Please draw the last segment of an artificial thumb. It presses objects against the fingers and pinches end to end with the index.

Measure from its hinge axis: x to the tip, y along the axis, z to the nail side. The fork it turns in has an 11.5 mm gap and cheeks of 4.3 mm radius; the bend is 0 to 90°, and the fork's palm-side face slopes 52°. A bush 11 mm long and 4.57 mm across carries it, inside a spring coil 7.2 mm across and 6.6 mm long with a 7 mm leg.

The tendon, 0.6 mm thick and pulling up to 52 N, ends here: it is tied round a brass bar of 4 x 2.5 x 14 mm at x = 8, with the tendon 3.8 mm below the axis.

Two rubber pads, 1.5 mm thick, are glued on: one 10 x 7 mm for gripping, and a 7 mm round one that meets the index near (26, -1.5, -2.3), facing (0.79, -0.50, -0.37). A skin strip is bonded to the flanks. Its two humidity discs, 5 mm across, lie on the nail side toward -y, at x = 10 and 18, and are stuck to flat islands that reach them through 3.8 mm holes in the strip's film. Length up to 32 mm; 5 a year.

Two things shape this piece: where it touches, and how the tendon is tied.

For the pinch, the end is cut off square to the direction in which the index arrives, and the round pad sits in a pocket 0.5 mm deep. So 1 mm of rubber stands out and touches before the nylon does. The gripping pad has its own pocket in the slanted underside, with a floor at 26° that follows the taper of the tip.

The bar goes into a blind slot from the side. A 3 mm wide slot is open through the underside as far as x = 12, 2 mm past the bar, so the tendon can be led round it and knotted with tweezers.

At five a year, with slots and pockets at four different angles, it is sintered in PA12; only the bush's seat is reamed, to 4.5 mm. The program draws it at 4.48 mm, which leaves the reamer too little in a sintered hole, so the file for printing is made with a stock of 0.5 mm and the seat starts at 4 mm. The rear face slopes 38°, so it meets the fork's 52° at a bend of 90°. Lands on the flanks take the skin.

CAD program (build123d, mm):

```python
"""Thumb tip."""

import math
from bisect import bisect
from functools import cache
from itertools import accumulate
from build123d import *

LONG, SHORT, TIP, SMALL_TIP = 32, 24, 29, 24
LONG_ROWS = ((-6, -8.6, 8.6, -13.5, 6.4, 2.6), (14, -8.8, 8.8, -13.5, 6.5, 2.6), (38, -8.4, 8.4, -12, 6.5, 2.6))
SHORT_ROWS = ((-6, -8.4, 8.4, -13, 6.8, 2.6), (11, -8.5, 8.5, -13.5, 6.4, 2.5), (30, -8.2, 8.2, -12, 5.6, 2.5))
TIP_ROWS = ((-6, -8.3, 8.3, -12.5, 6.2, 2.5), (9, -8, 8, -13, 5.2, 2.5), (17, -7.2, 7.2, -11, 4.2, 2.4), (24, -5.8, 5.8, -7.5, 3.2, 2.3),
            (27.5, -4.2, 4.2, -4.8, 2.2, 2.1), (TIP, -2.2, 2.2, -2.8, 0.8, 2))
SMALL_TIP_ROWS = ((-6, -8.3, 8.3, -12, 6.2, 2.5), (8, -8, 8, -12, 5.1, 2.5), (14, -7.2, 7.2, -10.5, 4.2, 2.4), (19.5, -5.8, 5.8, -7.5, 3.2, 2.3),
                  (22.5, -4.2, 4.2, -4.8, 2.2, 2.1), (SMALL_TIP, -2.2, 2.2, -2.8, 0.8, 2))
ROOT_ROWS = ((-63, -6, 6, -4, 6.5, 2.2), (-53, -10, 9, -9, 10, 2.3), (-42, -10, 9.5, -12, 8.5, 2.4), (-27, -10, 10, -13.5, 8, 2.5), (-10, -10, 10, -14, 8, 2.6),
             (0, -9, 9, -14, 7.2, 2.6), (6, -8.5, 8.5, -13, 6, 2.6))
PHALANGES = {"long": (LONG_ROWS, LONG), "short": (SHORT_ROWS, SHORT), "tip": (TIP_ROWS, TIP), "small tip": (SMALL_TIP_ROWS, SMALL_TIP), "root": (ROOT_ROWS, 0),
             "thumb": (LONG_ROWS, LONG), "thumb tip": (TIP_ROWS, TIP)}  # the thumb's long one has its discs lower on the flank, and its tip has the tip pad turned
REAR_WEDGE = 38
FRONT_WEDGE = 52
PAD_L, PAD_W, PAD_T, PAD_PLAY = 10, 7, 1.5, 0.4
TIPS = ("tip", "thumb tip")
PADS = {**dict.fromkeys(TIPS, (19.5, -8.7, 26)), "small tip": (16.5, -8, 28)}
TIP_PAD_D, TIP_PAD_SUNK = 7, 0.5
TIP_PADS = {"tip": ((26, 0, -2.5), 60, 0), "thumb tip": ((26, -1.5, -2.3), 65, 30)}
BARREL_R, BARREL_GAP = 4.3, 0.3
TONGUE_W, FORK_W, TONGUE_CHAMFER = 11, 11.5, 0.4
PIN_L = 15.6
PIN_HOLE = 2.47
PIN_HEAD_D = 3.5
PIN_SEATS = {"block": 7.8, "root": 7.8, **dict.fromkeys(("long", "thumb", "short"), 7.4)}
BUSH_HOLE = 4.5
REAM_STOCK = 0.02
LEAD_IN = 0.3
COIL_OUTSIDE = 3.6
LEG = 7
COIL_ROOM_R, COIL_ROOM_W, LEG_RAMP = 3.9, 7.9, (-5.5, -1, 0.85)  # the ramp winds a spring's leg under the fork's roof: from x, to x, rise
BASE_ROOM_W = 6.3  # the coil's room between the eyes of the thumb's root
CHANNEL_W, CHANNEL_TOP, CHANNEL_FLOOR = 4.8, 2.6, -6.3
TENDON_D = 0.6
MOUTH_W, MOUTH_FLOOR = 3, -11
KEY_W, KEY_H, KEY_L, KEY_R, KEY_PLAY = 4, 2.5, 14, 1.2, 0.4
BARS = {**dict.fromkeys(("long", "thumb"), (13, 5.3)), "short": (10, 5.3), **dict.fromkeys(PADS, (8, 3.8)), "root": (14, 8)}
KEY_Y, ROOT_KEY_Y, KNOT_ROOM = -1, -3, 2
GUIDE_D, GUIDE_L, GUIDE_HOLE = 2.5, 10, 2.7  # ISO 2338
GUIDES = {"block": (-10.8, 4.3), **dict.fromkeys(("long", "thumb"), (-12.1, 5.3)), "root": (-13.4, 6.3)}
BLOCK_W = 17
PLAY = 0.25  # on each side of what slips into a printed seat
FILM_T = 0.15
SKIN_GAP = 0.1
ISLAND_D = 3.6
ISLAND_FOOT = 0.9
FINGER_DISCS = {"long": (10, 22), "thumb": (12, 22), "short": (13,), **dict.fromkeys(TIPS, (10, 18)), "small tip": (10,)}
LANDS = {"long": (7.5, 24.5), "thumb": (9.5, 24.5), "short": (9, 17), **dict.fromkeys(TIPS, (7.5, 20.5)), "small tip": (7.5, 16)}
LAND_TURNS, LAND_FOOT, KEYING_D, KEYING_DEPTH, KEYING_TURN, KEYING_EDGE = (12, 48), 1.2, 1.5, 1.5, 28, 2
DISC_TURN = 130
DISC_TURNS = {**dict.fromkeys(FINGER_DISCS, DISC_TURN), "thumb": 175}
HOOD = 3
RIBBON_Z = 6.1
RIBBON_BOND = 5
RIBBON_WAY_W = 7.7


def row_at(rows, x):
    """The row at x, on curves that pass through the given rows and never overshoot them."""
    x = min(max(x, rows[0][0]), rows[-1][0])
    k = min(bisect([r[0] for r in rows], x), len(rows) - 1) - 1
    rates = [[(v - u) / (b[0] - a[0]) for u, v in zip(a, b)] for a, b in zip(rows, rows[1:])]
    slopes = [rates[0], *([2 * p * q / (p + q) if p * q > 0 else 0 for p, q in zip(a, b)] for a, b in zip(rates, rates[1:])), rates[-1]]
    h = rows[k + 1][0] - rows[k][0]
    t = (x - rows[k][0]) / h
    return tuple((1 + 2 * t) * (1 - t) ** 2 * a + t * (1 - t) ** 2 * h * p + t * t * (3 - 2 * t) * b + t * t * (t - 1) * h * q
                 for a, b, p, q in zip(rows[k], rows[k + 1], slopes[k], slopes[k + 1]))[1:]


def steps(first, last, count):
    return [first + (last - first) * k / count for k in range(count + 1)]


def on_oval(a, b, n, t):
    c, s = math.cos(t), math.sin(t)
    r = (abs(c) ** n + abs(s) ** n) ** (-1 / n)
    return a * r * c, b * r * s


@cache
def quarter_run(a, b, n):
    points = [on_oval(a, b, n, t) for t in steps(0, math.pi / 2, 40)]
    return [0, *accumulate(map(math.dist, points, points[1:]))]


def around(row, turn, off=0.0, mid=None):
    """The point (y, z) of a row, turn degrees of its girth from +y over the top, and off outside it."""
    y0, y1, z0, z1, n = row
    mid = (z0 + z1) / 2 if mid is None else mid
    turn = (turn + 180) % 360 - 180
    a, b = (y1 - y0) / 2, z1 - mid if turn >= 0 else mid - z0
    run = quarter_run(a, b, n)
    length = run[-1] * (1 - abs(abs(turn) - 90) / 90)
    k = min(bisect(run, length), 40) - 1
    y, z = on_oval(a, b, n, (k + (length - run[k]) / (run[k + 1] - run[k])) * math.pi / 80)
    out = (abs(y / a) ** (n - 1) / a, abs(z / b) ** (n - 1) / b)
    y, z = (v + off * w / math.hypot(*out) for v, w in zip((y, z), out))
    return (y0 + y1) / 2 + math.copysign(y, 90 - abs(turn)), mid + math.copysign(z, turn)


def curve(points, closed=False):
    return Edge.make_spline([Vector(p) for p in points], periodic=closed, parameters=list(range(len(points) + closed)))


def lofted(point, stations, count):
    """A solid through closed sections; point(x, turn) gives its surface."""
    return Solid.make_loft([Wire([curve([point(x, turn) for turn in steps(-90, 270, count)[:-1]], True)]) for x in stations])


@cache
def limb(rows, pointed=False):
    first, last = rows[0][0], rows[-1][0]
    stations = [first + (last - first) * (1 - (1 - t) ** 1.7 if pointed else t) for t in steps(0, 1, 12 if pointed else 20 if rows is ROOT_ROWS else 8)]
    return lofted(lambda x, turn: (x, *around(row_at(rows, x), turn)), stations, 20)


def bar_place(kind):
    x, depth = BARS[kind]
    return Pos(x, ROOT_KEY_Y if kind == "root" else KEY_Y, -depth - (TENDON_D + KEY_H) / 2)


def guide_place(kind):
    """A guide pin's middle, from its fork's hinge."""
    x, depth = GUIDES[kind]
    return Pos(x, 0, -depth - (TENDON_D + GUIDE_D) / 2)


def guide_of(kind):
    """The round that a tendon leaves a fork by: its x from the hinge, and the tendon's depth over it."""
    return GUIDES.get(kind) or (BARS[kind][0] + KEY_W / 2 - KEY_R - PHALANGES[kind][1], BARS[kind][1])


def pad_place(kind):
    """A pad's seat, z outward."""
    x, z, slope = PADS[kind]
    return Pos(x, 0, z) * Rot(0, 180 - slope, 0)


def tip_pad_place(kind):
    at, slope, turn = TIP_PADS[kind]
    return Pos(*at) * Rot(0, 180 - slope, 0) * Rot(turn, 0, 0)


ALONG_Y = (90, 0, 0)
UP, DOWN = (Align.CENTER, Align.CENTER, Align.MIN), (Align.CENTER, Align.CENTER, Align.MAX)


def slab(x0, x1, y0, y1, z0, z1):
    return Solid.make_box(x1 - x0, y1 - y0, z1 - z0, Plane((x0, y0, z0)))


def tan(degrees):
    return math.tan(math.radians(degrees))


@cache
def tongue_room():
    """What a phalanx gives up round its rear hinge, beside the tongue, for the fork's cheeks."""
    with BuildPart() as room:
        Cylinder(BARREL_R + BARREL_GAP, 2 * BLOCK_W, rotation=ALONG_Y)
        Box(20, TONGUE_W, 20, mode=Mode.SUBTRACT)
    return room.part


def seat(d, width, run_out, stock):
    """A hole along y before it is reamed, with a lead-in at each end of its width."""
    r, mouth, half = (d - stock) / 2, d / 2 + LEAD_IN + 0.1, width / 2
    side = [(r, half + 0.1 - (mouth - r)), (mouth, half + 0.1), (mouth, half + run_out), (0, half + run_out)]
    return Rot(*ALONG_Y) * turned(*[(radius, -z) for radius, z in side[::-1]], *side)


def spring_room(width=COIL_ROOM_W):
    """Round a hinge, in fork and tongue alike: the spring's legs bear on its roof."""
    return slab(-LEG - 1, LEG + 1, -width / 2, width / 2, -BARREL_R - BARREL_GAP / 2, COIL_OUTSIDE)


@cache
def fork_room(kind, stock):
    """Room for tongue, spring and hinge pin, the guide pin's blind hole, and the slot in which the tendon swings down from it."""
    x, depth = guide_of(kind)
    ramp_from, ramp_to, rise = LEG_RAMP
    with BuildPart() as room:
        Cylinder(BARREL_R + BARREL_GAP, FORK_W, rotation=ALONG_Y)
        add([Pos(0, PIN_SEATS[kind] - PIN_L / 2, 0) * seat(PIN_HOLE, PIN_L, 6, stock), spring_room()])
        with Locations((0, PIN_SEATS[kind], 0)):
            Cylinder(PIN_HEAD_D / 2 + PLAY, 6, rotation=ALONG_Y, align=DOWN)
        with BuildSketch(Plane.XZ):
            Polygon((ramp_from, 0), (ramp_to, 0), (ramp_to, COIL_OUTSIDE + rise), (ramp_from, COIL_OUTSIDE), align=None)
        extrude(amount=COIL_ROOM_W / 2, both=True)
        add(slab(x + 0.4, 2, -MOUTH_W / 2, MOUTH_W / 2, -20, -COIL_ROOM_R))
        if kind in GUIDES:
            add(slab(x - 2, 2, -MOUTH_W / 2, MOUTH_W / 2, -depth - 1, -COIL_ROOM_R))
            with Locations(guide_place(kind) * Pos(0, -GUIDE_L / 2, 0)):
                Cylinder(GUIDE_HOLE / 2, 2 * GUIDE_L, rotation=ALONG_Y, align=DOWN)
    return room.part


def channel(first, last):
    """The hollow of a phalanx, which the tendon runs through."""
    with BuildPart() as room:
        with BuildSketch(Plane.YZ.offset(first)) as section:
            with Locations((0, (CHANNEL_TOP + CHANNEL_FLOOR) / 2)):
                Rectangle(CHANNEL_W, CHANNEL_TOP - CHANNEL_FLOOR)
            fillet(section.vertices().group_by(Axis.Y)[0], CHANNEL_W / 3)
        extrude(amount=last - first)
    return room.part


def barrel():
    with BuildPart() as part:
        Cylinder(BARREL_R, TONGUE_W, rotation=ALONG_Y)
        chamfer(part.edges().filter_by(GeomType.CIRCLE), TONGUE_CHAMFER)
    return part.part


def tongue_holes(kind, stock):
    """Channel, coil room, bush seat, the tendon's mouth and the bar's blind slot; where the tendon is tied, a slot to reach round the bar."""
    key_x, tied = BARS[kind][0], kind == "root" or "tip" in kind
    knot = key_x + KEY_W / 2 + KNOT_ROOM
    opens = 1 if kind == "root" else -1
    with BuildPart() as holes:
        add(channel(-2 * BARREL_R, LEG + 4 if kind == "root" else knot if tied else PHALANGES[kind][1] + 10))
        add([spring_room(BASE_ROOM_W if kind == "root" else COIL_ROOM_W), seat(BUSH_HOLE, TONGUE_W, 0.2, stock)])
        if "tip" in kind:  # here the bar lies close under the spring, whose room opens into its slot
            add(slab(key_x - KEY_W / 2, LEG + 1, -COIL_ROOM_W / 2, COIL_ROOM_W / 2, bar_place(kind).position.Z, 0))
        add(slab(0, knot if tied else key_x - KEY_W / 2 + 0.4, -MOUTH_W / 2, MOUTH_W / 2, -20 if tied else MOUTH_FLOOR, CHANNEL_FLOOR + 1))
        with BuildSketch(Plane(bar_place(kind) * Pos(0, -opens * KEY_L / 2, KEY_PLAY / 2) * Plane.XZ.location)):  # the bar lies on the slot's floor
            RectangleRounded(KEY_W + KEY_PLAY, KEY_H + KEY_PLAY, KEY_R + KEY_PLAY / 2)
        extrude(amount=2 * KEY_L, dir=(0, opens, 0))
    return holes.part


def islands(kind):
    """The flat tops on a phalanx that carry its humidity discs, z outward."""
    def point(x, aside=0):
        return Vector(x, *around(row_at(skin_rows(kind), x), DISC_TURNS[kind] + aside, SKIN_GAP + FILM_T))
    slopes = [(x, point(x + 0.5) - point(x - 0.5), point(x, 2) - point(x, -2)) for x in FINGER_DISCS[kind]]
    return [Location(Plane(point(x), x_dir=along, z_dir=across.cross(along))) for x, along, across in slopes]


def shell_over(point, stations, edges, count, inside, outside):
    """A layer between two offsets of the surface point(x, turn, off); edges(x) gives its first and last degree."""
    sections = []
    for s in stations:
        inner, outer = ([point(s, turn, off) for turn in steps(*edges(s), count)] for off in (inside, outside))
        sections.append(Wire([curve(inner), Edge.make_line(inner[-1], outer[-1]), curve(outer[::-1]), Edge.make_line(outer[0], inner[0])]))
    return Solid.make_loft(sections)


def lands(kind):
    """The two raised faces of a phalanx that its strip is bonded to, and the mouths of their keying holes, z outward."""
    def point(x, turn, off):
        return Vector(x, *around(row_at(skin_rows(kind), x), turn, off))
    (first, last), (low, high) = LANDS[kind], LAND_TURNS
    faces = [shell_over(point, steps(first, last, 4), lambda x: turns, 4, -LAND_FOOT, SKIN_GAP) for turns in ((low, high), (180 - high, 180 - low))]
    return faces, [Location(Plane(point(x, turn, 0), z_dir=point(x, turn, 1) - point(x, turn, 0)))
                   for x in (first + KEYING_EDGE, last - KEYING_EDGE) for turn in (KEYING_TURN, 180 - KEYING_TURN)]


def ribbon_seat(length):
    return slab(-1, length, -RIBBON_WAY_W / 2, RIBBON_WAY_W / 2, RIBBON_Z, 2 * RIBBON_Z)


def turned(*outline):
    """A solid of revolution about z, from (radius, z) corners."""
    with BuildPart() as part:
        with BuildSketch(Plane.XZ):
            Polygon(*outline, align=None)
        revolve(axis=Axis.Z)
    return part.part


@cache
def skin_rows(kind):
    """A phalanx's rows; a fingertip's end is drawn out into a loose hood."""
    rows, length = PHALANGES[kind]
    if "tip" not in kind:
        return rows
    return (*rows[:2], (length - 7, -7.2, 7.2, -10.5, 4.2, 2.4), (length - 1, -6.4, 6.4, -9, 3.2, 2.2), (length + HOOD - 1, -4.8, 4.8, -8, 1.4, 2), (length + HOOD, -4, 4, -7.5, 0.5, 2))


kind = "thumb tip"
stock = REAM_STOCK  # draws the bush's seat just short of its reamed size; for printing, set 0.5

rows, length = PHALANGES[kind]
is_tip, deep = "tip" in kind, 16 if "tip" in kind else min(16, length / (tan(REAR_WEDGE) + tan(FRONT_WEDGE)))
front = [(40, -deep), (40, 12)] if is_tip else [(length, 0), (length, 12)]
bonded, keying = lands(kind)
with BuildPart() as part:
    with BuildSketch(Plane.XZ) as side:
        Polygon((0, 12), (0, 0), (deep * tan(REAR_WEDGE), -deep), *front, align=None)
        if not is_tip:
            fillet(side.vertices().sort_by(Axis.Y)[0], 2)
    extrude(amount=BLOCK_W, both=True)
    add(limb(rows, is_tip), mode=Mode.INTERSECT)
    add(bonded)
    with Locations(*keying):
        Cylinder(KEYING_D / 2, 2 * KEYING_DEPTH, mode=Mode.SUBTRACT)
    with Locations(*islands(kind)):
        Cylinder(ISLAND_D / 2, 2 * ISLAND_FOOT, align=DOWN)
    if kind in TIP_PADS:
        with Locations(tip_pad_place(kind)):
            Cylinder((TIP_PAD_D + PAD_PLAY) / 2, PAD_T, align=UP, mode=Mode.SUBTRACT)
        split(bisect_by=Plane(tip_pad_place(kind)).offset(TIP_PAD_SUNK), keep=Keep.BOTTOM)
    if is_tip:
        with BuildSketch(Plane(pad_place(kind))):
            SlotOverall(PAD_L + PAD_PLAY, PAD_W + PAD_PLAY)
        extrude(amount=2 * PAD_T, mode=Mode.SUBTRACT)
    else:
        add(limb(rows) & Pos(length, 0, 0) * Solid.make_cylinder(BARREL_R, 2 * BLOCK_W, Plane.XZ.offset(-BLOCK_W)))  # cheeks
        add([Pos(length, 0, 0) * fork_room(kind, stock), ribbon_seat(RIBBON_BOND + 2 * PLAY)], mode=Mode.SUBTRACT)
    add(barrel())
    add(tongue_room(), mode=Mode.SUBTRACT)
    add(tongue_holes(kind, stock), mode=Mode.SUBTRACT)

result = part.part
```
